- Small wheel that guides a rubber track belt; two run side by side on each axle. The robots take 1,200 a year.
- Datum: the belt's middle plane, distances outward along the axle.
- Belt: its inner face passes 45 mm from the axle's centre. Guide lugs fill the belt out to 36; its edge is at 75.
- Bearing: 47 mm outside, from 42 to 62.6. Its outer ring turns with the wheel and must be held both ways.
- Axle: 27 mm thick up to the bearing. The track frame's plates beside the wheel reach out to 37.
- Cap: a 46.8 mm spigot that reaches in to the bearing, and a 70 mm disc whose inner face lies at 66. Four M4 screws on a 55 mm circle.
- Up to 2 kN on each wheel; mud, water and grit between belt and rim.

The belt's path fixes the diameter at 90 mm. I start the rim at 39, which leaves 3 mm to the guide lugs and 2 mm to the frame's plates, and end it at 72, inside the belt's edge. Between the 1 mm chamfers that is 31 mm of tread, or 65 N per millimetre at full load.

C45 is turned from bar, from both sides. Grit grinds between belt and rim all day, and steel stands that better than aluminium.

The bearing sits in a 46.98 mm bore, a light press on its turning ring. On the inner side the bore closes to 41 mm for 3 mm of depth, a lip that stops the outer ring and clears the axle. The cap's spigot holds the other side.

The outer face is recessed to 76 mm, 6 deep. The cap's disc lies in it with 3 mm of room all round, and a 7 mm rim shields the joint under it. The M4 threads are 10 mm deep.

The model, in FreeCAD:

```python
"""Roller."""

import FreeCAD as App
import Part
from FreeCAD import Vector
from math import cos, radians, sin, tan

PITCH = {3: 0.5, 4: 0.7, 5: 0.8, 6: 1, 8: 1.25, 10: 1.5, 12: 1.75, 16: 2}
DRILL_POINT = 118
BEARING_GRIP = 0.02
ROLLER_D = 90
WHEEL_BACK, WHEEL_HUB, WHEEL_FACE, WHEEL_RIM = 39, 66, 72, 7
WHEEL_BEARING = (20, 47, 20.6)  # 3204-2RS
AXLE_SHOULDER = 42
CAP_SCREWS = (4, 55, 45)


def polar(radius, angle):
    return (radius * cos(radians(angle)), radius * sin(radians(angle)))


def ring(count, diameter, start=0):
    return [polar(diameter / 2, start + 360 * k / count) for k in range(count)]


def half_section(points):
    """Face of a turned piece from its (radius, height) points."""
    loop = [Vector(r, 0, z) for r, z in points]
    return Part.Face(Part.makePolygon(loop + loop[:1]))


def tap(shape, size, depth, spots, face, run_out=3):
    """Feature: blind tapped holes into a face, drilled some pitches deeper."""
    core, bottom = round(size - PITCH[size], 1) / 2, depth + run_out * PITCH[size]
    point = core / tan(radians(DRILL_POINT / 2))
    for x, y in spots:
        shape = shape.cut(Part.makeCylinder(size / 2, depth, Vector(x, y, face - depth)))
        shape = shape.cut(Part.makeCylinder(core, bottom, Vector(x, y, face - bottom)))
        shape = shape.cut(Part.makeCone(0, core, point, Vector(x, y, face - bottom - point)))
    return shape


diameter = ROLLER_D
outer = diameter / 2
rim = outer - WHEEL_RIM
seat = (WHEEL_BEARING[1] - BEARING_GRIP) / 2
bore = 41 / 2
edge = 1

# square outer corners get a lead-in
wheel = half_section([
    (outer - edge, WHEEL_BACK), (outer, WHEEL_BACK + edge),
    (outer, WHEEL_FACE - edge), (outer - edge, WHEEL_FACE),
    (rim + edge, WHEEL_FACE), (rim, WHEEL_FACE - edge),
    (rim, WHEEL_HUB),
    (seat + edge, WHEEL_HUB), (seat, WHEEL_HUB - edge),
    (seat, AXLE_SHOULDER),
    (bore + edge, AXLE_SHOULDER), (bore, AXLE_SHOULDER - edge),
    (bore, WHEEL_BACK + edge), (bore + edge, WHEEL_BACK),
]).revolve(Vector(0, 0, 0), Vector(0, 0, 1), 360)
wheel = tap(wheel, 4, 10, ring(*CAP_SCREWS), WHEEL_HUB)

result = wheel
Part.show(result)
```
